- Connects the head of a prosthetic knee to the rod of its air damper.
- Datum: rod pin (0, 0), knee straight, x rearward, z up. Head pin at (31, 36.65), 48 mm away. Both pins are 4 mm.
- At each end it works in a slot 4.4 mm wide.
- In the way: the hub of another link, centred at (23, 25.15), 8 mm in radius and cut back to 7 mm where this piece passes. It swings round the head pin at 14 mm as the knee folds. The way round is behind it.
- Load: a pull of about 1190 N at every step in the worst setting, for one to two million strides a year. It comes as the knee straightens: 20 bar in the damper loads the rod with 910 N, and the link leans 40° from the rod. A quick squat pushes the link with about 1130 N.
- Both pins run dry; rain and dust get in.
- Volume: 600 a year.

A straight bar between the pins would pass 1.3 mm from the hub's centre, so the link is a flat hook that goes round behind it.

The hook puts the metal off the line of pull. In the bend the offset is about 15 mm, which gives 1190 N × 15 mm = 17.9 N m. The strip therefore deepens from 6 mm near the rod to 8.6 mm in the bend. The highest stress is estimated at about 650 MPa, so the material is stainless 420, hardened; fatigue remains to be tested, in push as well as pull.

Thickness is 4 mm, leaving 0.2 mm a side in the slots. A constant thickness lets the outline be cut by laser from sheet, with no tooling. The eyes are 8 mm across. Both are drilled in one jig, then ground after hardening to 5.5 mm for pressed dry bushes. A small countersink on one face leads the bushes in.

The model, in build123d:

```python
"""Cylinder link, drawn flat with the rod pin at the origin: x rearward, y for the brief's z, thickness along z.

The pivots below are (x, z) in the whole knee, with z from its foot. The rear link is the one whose hub is in the way.
"""

import math
from build123d import *

PIVOT_C = Vector(23, 167.5)  # head and rear link
PIVOT_E = Vector(31, 179)  # head and cylinder link
CYLINDER_LINK_L = 48  # between its two pins
PIVOT_F = Vector(0, PIVOT_E.Y - math.sqrt(CYLINDER_LINK_L**2 - PIVOT_E.X**2))  # cylinder link and piston rod
LEAD_IN = 0.3
LINK_BUSH_D = 5.5  # wrapped bushes are sold oversize for an H7 bore
HOOK_T, HOOK_NECK_W, HOOK_EYE_R, HOOK_BLEND = 4, 6, 4, 4
HOOK_THROAT, HOOK_THROAT_R = PIVOT_C + (2, -0.2), 8  # the centre and radius of its inner edge
HOOK_BACK, HOOK_BACK_R = PIVOT_C + (8, -3), 10  # and of its outer edge


def polar(centre, radius, angle):
    return Vector(centre) + Vector(radius, 0).rotate(Axis.Z, angle)


def heading(start, end):
    way = Vector(end) - Vector(start)
    return math.degrees(math.atan2(way.Y, way.X))


def tangent(centre, radius, other, other_radius, hand):
    """Direction from both centres to where a common outer tangent touches; hand 1 is left of the line to the other."""
    return heading(centre, other) + hand * math.degrees(math.acos((radius - other_radius) / (Vector(other) - Vector(centre)).length))


def cylinder_link_outline():
    """Hooked, to pass behind the rear link's upper hub, and deepest in the bend."""
    f, e, back, throat = (point - PIVOT_F for point in (PIVOT_F, PIVOT_E, HOOK_BACK, HOOK_THROAT))
    under, behind = tangent(back, HOOK_BACK_R, f, HOOK_NECK_W / 2, 1), tangent(back, HOOK_BACK_R, e, HOOK_EYE_R, -1)
    over, inside = tangent(throat, HOOK_THROAT_R, f, -HOOK_NECK_W / 2, 1), tangent(throat, HOOK_THROAT_R, e, -HOOK_EYE_R, -1)
    with BuildSketch() as link:
        with BuildLine():
            shank = Line(polar(f, HOOK_NECK_W / 2, under), polar(back, HOOK_BACK_R, under))
            bend = TangentArc(shank @ 1, polar(back, HOOK_BACK_R, behind), tangent=shank % 1)
            rise = Line(bend @ 1, polar(e, HOOK_EYE_R, behind))
            eye = TangentArc(rise @ 1, polar(e, -HOOK_EYE_R, inside), tangent=rise % 1)
            fall = Line(eye @ 1, polar(throat, HOOK_THROAT_R, inside))
            hollow = TangentArc(fall @ 1, polar(throat, HOOK_THROAT_R, over), tangent=fall % 1)
            Polyline(hollow @ 1, polar(f, -HOOK_NECK_W / 2, over), shank @ 0)
        make_face()
        Circle(HOOK_EYE_R)
        fillet([v for v in link.vertices() if abs(Vector(v).length - HOOK_EYE_R) < 0.01], HOOK_BLEND)
    return link.sketch


with BuildPart() as link:
    extrude(cylinder_link_outline(), HOOK_T, dir=(0, 0, 1))
    with Locations((0, 0, HOOK_T), PIVOT_E - PIVOT_F + (0, 0, HOOK_T)):
        CounterSinkHole(LINK_BUSH_D / 2, LINK_BUSH_D / 2 + LEAD_IN, counter_sink_angle=90)

result = link.part
```
